The satellite receiver and compass of a drone stand on a thin mast above the frame. Design the foot that joins mast and frame; 200 a year. Heights are from the frame's top face.

- The mast is a 5 mm carbon rod, 108 mm long, with its lower end at 52 mm. The receiver's seat grips the top 14 mm.
- An M5 screw comes up through the frame on the foot's axis and reaches 6 mm into it.
- A 2 mm dowel hole in the frame lies 5.2 mm from that axis. The compass must keep its heading.
- The receiver weighs 35 g and its lead is tied to the foot at 68 mm.
- The rotors turn 46 to 59 times a second in hover; the mast should not sway in step with them.
- Rain and spray reach it.

Sway decides the height. The foot rises to 76 mm, so it grips 24 mm of the rod and leaves only 108 − 24 − 14 = 70 mm free to bend. I estimate that the mast then rings near 75 Hz, above the rotors in hover; this is to be tested.

It is turned from 6061-T6 and anodised. The base is 15 mm across, which the dowel settles: at 5.2 mm off the axis it keeps 1.3 mm of metal outside it and 1.7 mm toward the M5 thread. From 10 mm up, the foot tapers to 10 mm diameter at 24 mm and stays there. That is light, still leaves nearly 2.5 mm round the rod, and gives the cable tie a plain round seat.

The rod goes into a 5.1 mm bore with glue. At the bottom there are 8 mm of M5 thread for the screw's 6 mm. The dowel hole is reamed 2 mm, 5 mm deep, so the dowel presses in and stops the foot turning.

The model, in build123d:

```python
"""Mast foot."""

import math
from collections import namedtuple
from build123d import *

PITCH = {2.5: 0.45, 3: 0.5, 4: 0.7, 5: 0.8}
MAST_FOOT = (15, 10, 76)
MAST_D = 5
MAST_DEPTH = 24
MAST_DOWEL, MAST_DOWEL_X = (2, 6), 5.2  # keeps the compass's heading
UP = (Align.CENTER, Align.CENTER, Align.MIN)
Bore = namedtuple("Bore", "at along d depth tap thread ream pitch sink", defaults=(0, 0, False, 0, 0))


def tan(degrees):
    return math.tan(math.radians(degrees))


def facing(at, along):
    return Plane(at, z_dir=along).location


def tapped(at, along, size, thread, through=False):
    """A metric tapped hole; a blind one is drilled three pitches deeper than its thread."""
    return Bore(at, along, size - PITCH[size], thread + (0.5 if through else 3 * PITCH[size]), size, thread)


def drill(bores):
    """Cuts drilled, reamed and tapped holes into the part that is being built."""
    with BuildPart() as holes:
        for hole in bores:
            with Locations(facing(hole.at, hole.along)):
                Cylinder(hole.d / 2, hole.depth, align=UP)
                with Locations((0, 0, hole.depth)):
                    Cone(hole.d / 2, 0, hole.d / 2 / tan(59), align=UP)
                if hole.tap:
                    Cylinder(hole.tap / 2, hole.thread, align=UP)
                if hole.sink:
                    Cone(hole.sink / 2, 0, hole.sink / 2, align=UP)
    add(holes.part, mode=Mode.SUBTRACT)


def outline(points, plane=Plane.XY):
    """A closed sketch through (x, y) or (x, y, corner radius)."""
    with BuildSketch(plane) as sketch:
        Polygon(*[p[:2] for p in points], align=None)
        for x, y, radius in (p for p in points if len(p) == 3):
            fillet(sketch.vertices().sort_by_distance((x, y, 0))[0], radius)
    return sketch.sketch


MAST_FOOT_OUTSIDE = [(MAST_FOOT[1] / 2 - 0.5, MAST_FOOT[2]), (MAST_FOOT[1] / 2, MAST_FOOT[2] - 0.5), (MAST_FOOT[1] / 2, 24), (MAST_FOOT[0] / 2, 10), (MAST_FOOT[0] / 2, 0)]
MAST_FOOT_BORES = [Bore((0, 0, MAST_FOOT[2]), (0, 0, -1), MAST_D + 0.1, MAST_DEPTH), tapped((0, 0, 0), (0, 0, 1), 5, 8)]
MAST_DOWEL_BORES = [Bore((MAST_DOWEL_X, 0, 0), (0, 0, 1), MAST_DOWEL[0], MAST_DOWEL[1] - 1, ream=True)]

with BuildPart() as foot:
    revolve(outline([(0, MAST_FOOT[2]), *MAST_FOOT_OUTSIDE, (0, 0)], Plane.XZ))
    drill(MAST_FOOT_BORES + MAST_DOWEL_BORES)

result = foot.part
```
